When a magnetic switch on a gripper is replaced, the new one should drop to the same height without being set again. The switch is a 4 mm round one and slides from above into an upright groove in the aluminium body. The groove is 4.3 mm in diameter with its axis 1.3 mm behind the front face, so it opens to the front by only 3.4 mm. Design the small stop on which the switch lands.

It must be fixable at any height in the groove, reached from the front with a hex key, and may not stand out of the face. It has to resist a push by hand and machine vibration. One goes in each gripper, 1,500 a year.

The groove's own shape can hold the stop. I make it a 4.2 mm round, 5 mm long, which slides in from above but cannot pass the 3.4 mm opening. A flat 1.2 mm in front of its axis lies 0.1 mm behind the body's face while the stop is centred in the groove.

An M2.5 thread runs through from the flat. A 3 mm set screw in it bears on the back of the groove and presses the stop forward against the two lips, so it jams at any height and needs no hole in the body. The screw's outer end stays just below the front face.

Jamming takes up the play and moves the stop 0.09 mm forward, so the flat as drawn ends only about 0.01 mm behind the face. In a groove 0.05 mm too wide it would stand 0.03 mm out, which is not allowed. Before the stop is made, the flat must move back to 1.1 mm in front of the axis: jammed, it then lies 0.1 mm behind the face, and still 0.06 mm in the wide groove.

The thread is the loaded feature and the part is tiny, so I choose free-cutting steel 11SMnPb30. It is milled on the end of a square bar, cut to length, drilled and tapped in a jig, and blackened against rust.

The part in CadQuery (millimetres):

```python
"""Groove stop."""

import cadquery as cq

STOP_D = 4.2
STOP_LENGTH = 5
STOP_FLAT = 1.2
STOP_THREAD = 2.5

flat = cq.Workplane("XZ", origin=(0, -STOP_FLAT, 0))

result = (
    cq.Workplane("XY")
    .cylinder(STOP_LENGTH, STOP_D / 2)
    .cut(flat.rect(2 * STOP_D, 2 * STOP_LENGTH).extrude(STOP_D))
    .cut(flat.circle(STOP_THREAD / 2).extrude(-STOP_D))
)
```
